- Houses the mains wiring and controls of a water bath, on the right wall of its case.
- Datum: that wall's outer face, at mid-width, level with the case's lower edge; x outward, y to the rear, z up.
- The wall has 4.5 mm screw holes at y ±142, z 22 and 174.
- Front openings, centred on x 52: display 74.4 x 40.4 at z 124.5; two switches 22 wide x 28 high, 42.5 apart, at z 64.5.
- Rear, at x 52: M12 cord gland at z 30; M12 fuse holder at z 70, with a flat 5.2 from its axis; 10 mm cut-out bush at z 165.
- Protective earth: an M4 x 10 weld stud on the inside of the rear wall, at x 52, z 115.
- A removable cover closes the outer side and the bottom. Its outer face is at x 104; its screws are at y ±142, z 22 and 174, and underneath at x 22, y ±133.
- Room: x to 150, z to 217.
- Water is spilled on top.
- 3,000 yearly.

Spills decide the shape. One 0.8 mm sheet of steel DC01 wraps the front, top and rear, so the only joint that faces up is the one along the case, which needs a bead of sealant. The top runs past the cover and turns down in a 12 mm lip, 1 mm clear of the cover's face, so water drips off outside.

The box is 300 mm deep and 210 mm high. Flanges 14 mm wide fold in along the case and along the cover, and 24 mm tabs fold in at the bottom. The upright flanges and the tabs have 2.6 mm pilot holes for 3.5 mm tapping screws, so no nuts are needed inside.

A fault in the mains wiring could make the steel live, so the box must be earthed. The earth stud is a separate part, not drawn here. It is welded on before powder coating, with its thread and the seat for the earth tag masked.

Laser cutting makes the many openings without tools. The fuse holder's hole keeps a flat, so the holder cannot turn when its cap is twisted.

Folding needs reliefs where the lip meets the side walls. Those at the top corners are welded shut and ground before powder coating, or water would enter there.

The part in CadQuery (millimetres):

```python
"""Control box. The top runs out over the cover and ends in a drip lip, so that spills run off outside it."""

import math

import cadquery as cq

T, BEND_R = 0.8, 1
KNEE = T + BEND_R
PILOT = 2.6
BOX_L, BOX_W, BOX_H = 104, 300, 210
BOX_FLANGE, BOX_TAB, HOOD_H, HOOD_GAP = 14, 24, 12, 1
BOX_SCREWS = [(j * (BOX_W / 2 - 8), z) for j in (-1, 1) for z in (22, BOX_H - 36)]
TAB_SCREWS = [(22, j * (BOX_W / 2 - 17)) for j in (-1, 1)]
GLAND_Z = 30
FUSE_Z = 70
CUTOUT_Z = 165
REAR_HOLE = 12.3
FUSE_FLAT = 5.2
CUTOUT_BUSH = 10
BEZEL_Z = 124.5
COLLAR_W = 74
COLLAR_H = 40
ROCKER_PITCH = 42.5
ROCKER_Z = 64.5
ROCKER_CUT = (22, 28)


def flange(at, inward, out, length, reach):
    """A square flange at a wall's edge; at is the middle of its outer corner."""
    c = math.sqrt(0.5)
    lip = (
        cq.Workplane("XZ")
        .moveTo(0, -KNEE)
        .threePointArc((KNEE - KNEE * c, -KNEE + KNEE * c), (KNEE, 0))
        .lineTo(reach, 0)
        .lineTo(reach, -T)
        .lineTo(KNEE, -T)
        .threePointArc((KNEE - BEND_R * c, -KNEE + BEND_R * c), (T, -KNEE))
        .close()
        .extrude(length / 2, both=True)
    )
    return cq.Workplane(obj=lip.val().moved(cq.Plane(at, inward, out).location))


y, wide, eave = BOX_W / 2, BOX_L - T, BOX_H - HOOD_H
depth = BOX_L + HOOD_GAP + T - 2 * KNEE

inside = (
    cq.Workplane("XY", origin=(KNEE, 0, KNEE))
    .box(depth, BOX_W - 2 * T, BOX_H - KNEE - T, centered=(False, True, False))
    .edges("|X and >Z")
    .fillet(BEND_R)
)
box = (
    cq.Workplane("XY", origin=(KNEE, 0, KNEE))
    .box(depth, BOX_W, BOX_H - KNEE, centered=(False, True, False))
    .edges("|X and >Z")
    .fillet(KNEE)
    .cut(inside)
)

# the reliefs at the top corners are welded shut and ground before coating
box = box.cut(
    cq.Workplane("XY", origin=(wide - KNEE, 0, eave - BOX_H))
    .box(10, BOX_W, BOX_H, centered=(False, True, False))
).cut(
    cq.Workplane("XY", origin=(wide - KNEE, 0, eave - 1))
    .box(1, BOX_W, 1, centered=(True, True, False))
)

box = box.union(flange((0, 0, BOX_H), (0, 0, -1), (-1, 0, 0), BOX_W - 2 * BOX_FLANGE - 2, BOX_FLANGE))
box = box.union(
    flange((BOX_L + HOOD_GAP + T, 0, BOX_H), (0, 0, -1), (1, 0, 0), BOX_W - 2 * KNEE - 1, HOOD_H)
)
for x, out, top in ((0, (-1, 0, 0), BOX_H - KNEE), (wide, (1, 0, 0), eave)):
    for j in (-1, 1):
        box = box.union(flange((x, j * y, (top + KNEE) / 2), (0, -j, 0), out, top - KNEE - 2, BOX_FLANGE))

# mitres clear the brake's punch
box = box.cut(
    cq.Workplane("YZ", origin=(wide, 0, 0))
    .polyline([(y - 4, eave - 1), (y - BOX_FLANGE, eave - 1), (y - BOX_FLANGE, eave - 15)])
    .close()
    .extrude(-T)
    .mirror("XZ", union=True)
)

for j in (-1, 1):
    box = box.union(flange((wide / 2, j * y, 0), (0, -j, 0), (0, 0, -1), wide - 2 * KNEE - 2, BOX_TAB))

box = box.cut(cq.Workplane("YZ").pushPoints(BOX_SCREWS).circle(PILOT / 2).extrude(wide))
box = box.cut(cq.Workplane("XY").pushPoints(TAB_SCREWS).circle(PILOT / 2).extrude(T))

front = cq.Workplane("XZ", origin=(BOX_L / 2, -y, 0))
bezel = (
    front.center(0, BEZEL_Z)
    .rect(COLLAR_W + 0.4, COLLAR_H + 0.4)
    .extrude(-T)
    .edges("|Y")
    .fillet(1)
)
rockers = (
    front.pushPoints([(-ROCKER_PITCH / 2, ROCKER_Z), (ROCKER_PITCH / 2, ROCKER_Z)])
    .rect(*ROCKER_CUT)
    .extrude(-T)
    .edges("|Y")
    .fillet(0.5)
)
box = box.cut(bezel).cut(rockers)

rear = cq.Workplane("XZ", origin=(BOX_L / 2, y, 0))
# a flat keeps the fuse holder from turning
flat = rear.center(0, FUSE_Z + FUSE_FLAT + 0.15 + 1).rect(REAR_HOLE, 2).extrude(T)
rear_holes = rear.pushPoints([(0, GLAND_Z), (0, FUSE_Z)]).circle(REAR_HOLE / 2).extrude(T).cut(flat)
bush_hole = rear.center(0, CUTOUT_Z).circle(CUTOUT_BUSH / 2 + 0.15).extrude(T)
box = box.cut(rear_holes).cut(bush_hole)

result = box
```
